What holds the output bearing of our joint drive on its flange? That is your piece. The bearing's inner ring, 45 mm bore and 5 wide, sits against a collar of the aluminium flange. You clamp it from the front.

Take the ring's front face as zero. The flange in front of it is 45 across and can carry a fine thread up to height 3, with a relief groove that takes the first 0.4. A link's rim turns with the flange and covers you from height 3 up. Round you is a fixed bore of 49.8. A rubber lip wipes your rim between heights 0.7 and 1.2, and keeps the grease in.

A tilting moment of 36 N m pulls at the ring's edge as hard as a straight pull of 4 x 36 / 0.045 = 3,200 N, spread round the whole ring, and the ring must not lift. You have to be tightened from the front. 900 a year.

There are 3 mm of height and 2.4 mm of radius, too little for screws and a plate, so it is a ring nut with an M45 x 0.5 thread, 2.8 high and 48 outside. It clears the link by 0.2 and the bore by 0.9.

I clamp with 5 kN, well over the 3.2 that tries to lift the ring. About 2.4 mm of thread is engaged, and the shear there is roughly 5,000 / (3.14 x 45 x 2.4 x 0.5) = 29 MPa, which the flange's aluminium thread bears too.

The rim must stay whole for the lip, so six slots in the front face, 3 wide and 0.8 deep, take a face socket. They end at height 2, and the lip runs on an unbroken rim below them. Slots so shallow, in a wall of 1.5 mm, want a hard material: 42CrMo4, blackened. It is turned and threaded from tube, so that thread, face and rim run true, and the slots are milled last. Threadlocker secures it.

The model, in build123d:

```python
"""Large ring nut. Clamps the output bearing's inner ring, and is set with threadlocker. The seal runs on its rim, behind the slots."""

from dataclasses import dataclass
from build123d import *

LEAD = 0.3  # lead-in chamfer
RUN_GAP = 0.5  # between faces that pass each other
PROUD = 2  # the flange beyond the case
PILOT_RIM = 2
RACE_SECTION = 5.5
RING_NUT_T, RING_NUT_PITCH = 2.8, 0.5  # DIN 13-3 fine thread; it clamps the inner ring on the flange's collar with 5 kN
RING_NUT_SLOTS = (6, 3, 0.8)  # for a face socket: how many, wide, deep
FLANGE_T = 10
FLANGE_COLLAR = 1.5
TOOTH_GAP = 0.2  # the gear set is drawn at its pitch circles less this
STAGE_GAP = 0.3
CARRIER_T = 1.5
MID_WALL = 1.5
END_TURN = 2.1
HUB_COLLAR = 0.8
BOARD_SEAT = 0.5
COVER_T = 8
LUG_T = 3  # the lugs that hold a module by its two ends


@dataclass(frozen=True)
class Module:
    name: str
    side: float  # across the flats
    corner: float  # over the corners
    length: float
    hub: float  # the flange, and the bore of its bearing
    bolt: float
    bolt_r: float
    bolt_angles: tuple
    dowel: float
    dowel_r: float
    dowel_angles: tuple
    mount: tuple  # x and y of the tapped holes in both ends
    tie: tuple  # x and y of the screws that close the case
    tie_screw: tuple  # thread, length
    locating: tuple  # y and z of the two small holes in each socket flat
    anchors: tuple  # y and the two z of the tie mounts' threads in the first socket flat
    ear: tuple  # x and y of the driver's screws
    cover_dowel: tuple  # x and y
    cap_dowel: tuple
    gear_module: float
    ring: float
    stage_widths: tuple  # first, second
    planet_pin: float
    stator: float
    stack: float
    stator_bore: float
    rotor_bore: float
    board: float
    rod: float  # the output encoder's rod
    rated: float  # N m
    peak: float

    @property
    def race(self):
        return self.hub + 2 * RACE_SECTION

    @property
    def pilot(self):
        """The flange's nose, over which the ring nut passes."""
        return self.hub - 2 * RING_NUT_PITCH

    @property
    def collar(self):
        """Over the flange's collar, and over the ring nut."""
        return self.hub + 2 * FLANGE_COLLAR

    @property
    def boss(self):
        """The rim with which a link sits on the flange."""
        return self.hub + 2 * PILOT_RIM

    @property
    def half(self):
        """Half the case's length."""
        return (self.length - PROUD) / 2

    @property
    def span(self):
        """Half the gap between the plates of a fork round it."""
        return self.half + LUG_T + RUN_GAP

    @property
    def gears_z(self):
        return -FLANGE_T - RUN_GAP

    @property
    def carrier_z(self):
        return self.gears_z - self.stage_widths[1] - STAGE_GAP

    @property
    def wall_z(self):
        return self.carrier_z - CARRIER_T - self.stage_widths[0] - TOOTH_GAP

    @property
    def stack_z(self):
        return self.wall_z - MID_WALL - RUN_GAP - END_TURN

    @property
    def rotor_end(self):
        return self.stack_z - self.stack - HUB_COLLAR

    @property
    def cover_z(self):
        return COVER_T - self.length

    @property
    def board_z(self):
        return self.cover_z + BOARD_SEAT


LARGE = Module(
    "Large", side=60, corner=72, length=57, hub=45, bolt=4, bolt_r=19, bolt_angles=(0, 60, 120, 180, 240, 300),
    dowel=3, dowel_r=19, dowel_angles=(90, 270), mount=(23, 23), tie=(26, 17.5), tie_screw=(3, 50), locating=(9, -19),
    anchors=(13, (-27, -36)), ear=(10.5, 26.5), cover_dowel=(-14, 27), cap_dowel=(27.5, 13), gear_module=0.7, ring=48,
    stage_widths=(4.5, 9), planet_pin=6, stator=50, stack=14, stator_bore=35, rotor_bore=29, board=54, rod=40, rated=12, peak=36)
CUT = Mode.SUBTRACT


def turned(*profile):
    """Revolves (diameter, z) corners about z."""
    with BuildSketch(Plane.XZ, mode=Mode.PRIVATE) as section:
        Polygon(*[(d / 2, z) for d, z in profile], align=None)
    revolve(section.sketch, Axis.Z)


m = LARGE

count, wide, deep = RING_NUT_SLOTS
with BuildPart() as nut:
    turned((m.hub, 0), (m.collar, 0), (m.collar, RING_NUT_T - LEAD), (m.collar - 2 * LEAD, RING_NUT_T), (m.hub, RING_NUT_T))
    with Locations((0, 0, RING_NUT_T)):
        with PolarLocations(m.hub / 2, count):
            Box(4 * FLANGE_COLLAR, wide, 2 * deep, mode=CUT)

result = nut.part
```
